This part forms three sides of the case of a power box that hangs under a busway: the cord face, the label side and the busway face. 20,000 a year, indoors.

Datum: x from the case's middle, y from the cord face, z from the opposite, open side.

- End caps close it at x = ±126. Their tapped lugs take M4 countersunk screws at x = ±118.5, z = 30.5 and 98.5, through both the cord face and the busway face.
- A cover fills the open side up to z = 22.7. Its tongues reach z = 24.7 inside, 3.8 to 6.6 mm in from each face.
- Cord grip, 26.7 mm thread, at x = 69, z = 73.
- The contact head sits on the busway face, y = 283, at x = 70, z = 76. Its neck is 36 x 18 mm, the long side along x. Dowels of 3.8 mm lie at ±28 in x, M5 screws at ±18 in z, and an M5 earth screw at −28.3 in both.
- Sideways cord pull: 156 N at the grip. The head then pulls on the busway face with up to 900 N, 24 mm off its middle.
- Room: 125 mm in z.

One constant section does the whole job, so the shell is extruded in 6063-T6 and sawn to 251.2 mm, which leaves 0.4 mm to each cap. Aluminium also lets the shell be earthed at one screw.

Walls are 2.8 mm. The busway face takes the head's 900 N, so it is 5 mm, thickened inward. I estimate 120 MPa there, still to be tested; at 2.8 mm it would be 120 × (5/2.8)² = 383 MPa, beyond the alloy's yield. Below z = 26 the face steps back to 2.8 mm, as the cover's tongue would otherwise run into it.

The label side is 119.5 mm up and dished 14 mm deep, with large blends that suit the extrusion die.

The openings are milled: 27.5 mm for the grip, 36.8 x 18.8 mm for the neck, which leaves 0.4 mm all round. Eight countersinks of 8.6 mm take the screw heads flush. Powder coat covers the outside; the earth points stay bare.

CAD program (CadQuery, mm):

```python
"""Shell."""

from math import atan2, copysign, cos, radians, sin, tan
import cadquery as cq

LENGTH, HEIGHT, DEPTH = 258, 283, 119.5  # along x, y and z
WALL = 2.8
FACE_T, REBATE_Z = 5, 26  # the busway face carries the head, and is thicker inward down to a rebate for the cover's tongue
SEAM_Z = 23
KNEE_Z, KNEE_R, SHOULDER_Y, SHOULDER_R, REAR_R = 104.5, 6, 13.5, 29, 12
DISH_Y, DISH_DEEP = 145, 14
DISH_RIM, DISH_FLOOR, DISH_RIM_R, DISH_FLOOR_R = 65, 33, 40, 90  # half widths and blends
SCREW_X, SCREW_Z = 118.5, (30.5, 98.5)
SCREW_HOLE = 4.5
SINK_D = 8.6
CAP_T = 3
CAP_PLAY = 0.4
CAP_X = LENGTH / 2 - CAP_T  # the end cap's inner face
SHELL_L = 2 * (CAP_X - CAP_PLAY)
HEAD_X, HEAD_Z = 70, 76  # the contact head's axis
GROUND_TURN = 45
EARTH_OFF = 40
STUD_HOLE = 5.5
MOUNT_Z = 18
DOWEL_X = 28
DOWEL_HOLE = 4
NECK_W = 36
NECK_H = 18
NECK_PLAY = 0.4
GRIP_X = 69
GRIP_Z = 73
GRIP_HOLE = 27.5
SHELL_PATH = [(0, SEAM_Z, 0), (0, KNEE_Z, KNEE_R), (SHOULDER_Y, DEPTH, SHOULDER_R),
              (DISH_Y - DISH_RIM, DEPTH, DISH_RIM_R), (DISH_Y - DISH_FLOOR, DEPTH - DISH_DEEP, DISH_FLOOR_R),
              (DISH_Y + DISH_FLOOR, DEPTH - DISH_DEEP, DISH_FLOOR_R), (DISH_Y + DISH_RIM, DEPTH, DISH_RIM_R),
              (HEIGHT, DEPTH, REAR_R), (HEIGHT, SEAM_Z, 0)]


def beside(path, off):
    """The path that runs parallel on the left, which is the outside of the case."""
    out = []
    ways = [atan2(b[1] - a[1], b[0] - a[0]) for a, b in zip(path, path[1:])]
    for (u, v, r), before, after in zip(path, ways[:1] + ways, ways + ways[-1:]):
        turn = after - before
        way, far = before + turn / 2, off / cos(turn / 2)
        out.append((u - far * sin(way), v + far * cos(way), r and r - off * copysign(1, turn)))
    return out


def rounded(corners):
    """For each corner of a closed outline: where its arc starts and ends."""
    out = []
    for a, (u, v, r), b in zip(corners[-1:] + corners, corners, corners[1:] + corners[:1]):
        before, after = atan2(v - a[1], u - a[0]), atan2(b[1] - v, b[0] - u)
        cut = r * abs(tan((after - before) / 2))
        out.append(((u - cut * cos(before), v - cut * sin(before)), (u + cut * cos(after), v + cut * sin(after))))
    return out


def outline(plane, corners):
    arcs = rounded(corners)
    sketch = cq.Workplane(plane).moveTo(*arcs[-1][1])
    for start, end in arcs:
        sketch = sketch.lineTo(*start).tangentArcPoint(end, relative=False)
    return sketch.close()


def shell_section():
    *inside, (_, top, bend), edge = beside(SHELL_PATH, -WALL)
    inside += [(HEIGHT - FACE_T, top, bend), (HEIGHT - FACE_T, REBATE_Z, 0), (HEIGHT - WALL, REBATE_Z, 0), edge]
    return [(y, z, r or 0.5) for y, z, r in SHELL_PATH + inside[::-1]]


FACE_SCREWS = [(side * SCREW_X, z) for side in (-1, 1) for z in SCREW_Z]
MOUNTS, DOWELS = [(0, w * MOUNT_Z) for w in (-1, 1)], [(u * DOWEL_X, 0) for u in (-1, 1)]
EARTH_AT = (-EARTH_OFF * sin(radians(GROUND_TURN)), -EARTH_OFF * cos(radians(GROUND_TURN)))
NECK_WINDOW, NECK_WINDOW_R = (NECK_W + 2 * NECK_PLAY, NECK_H + 2 * NECK_PLAY), 2.5

front = cq.Workplane("XZ")
rear = cq.Workplane("ZX", origin=(0, HEIGHT, 0))

shell = (
    outline("YZ", shell_section())
    .extrude(SHELL_L / 2, both=True)
    .copyWorkplane(front)
    .pushPoints(FACE_SCREWS)
    .cskHole(SCREW_HOLE, SINK_D, 90, depth=FACE_T)
    .copyWorkplane(rear)
    .pushPoints([(z, x) for x, z in FACE_SCREWS])
    .cskHole(SCREW_HOLE, SINK_D, 90, depth=FACE_T)
    .copyWorkplane(front)
    .pushPoints([(GRIP_X, GRIP_Z)])
    .hole(GRIP_HOLE, WALL)
)

# seat of the head
seat = (
    cq.Sketch()
    .rect(*NECK_WINDOW)
    .vertices()
    .fillet(NECK_WINDOW_R)
    .reset()
    .push(DOWELS)
    .circle(DOWEL_HOLE / 2)
    .reset()
    .push([*MOUNTS, EARTH_AT])
    .circle(STUD_HOLE / 2)
    .reset()
)
shell = shell.cut(cq.Workplane("XZ", origin=(HEAD_X, HEIGHT, HEAD_Z)).placeSketch(seat).extrude(FACE_T))

result = shell
```
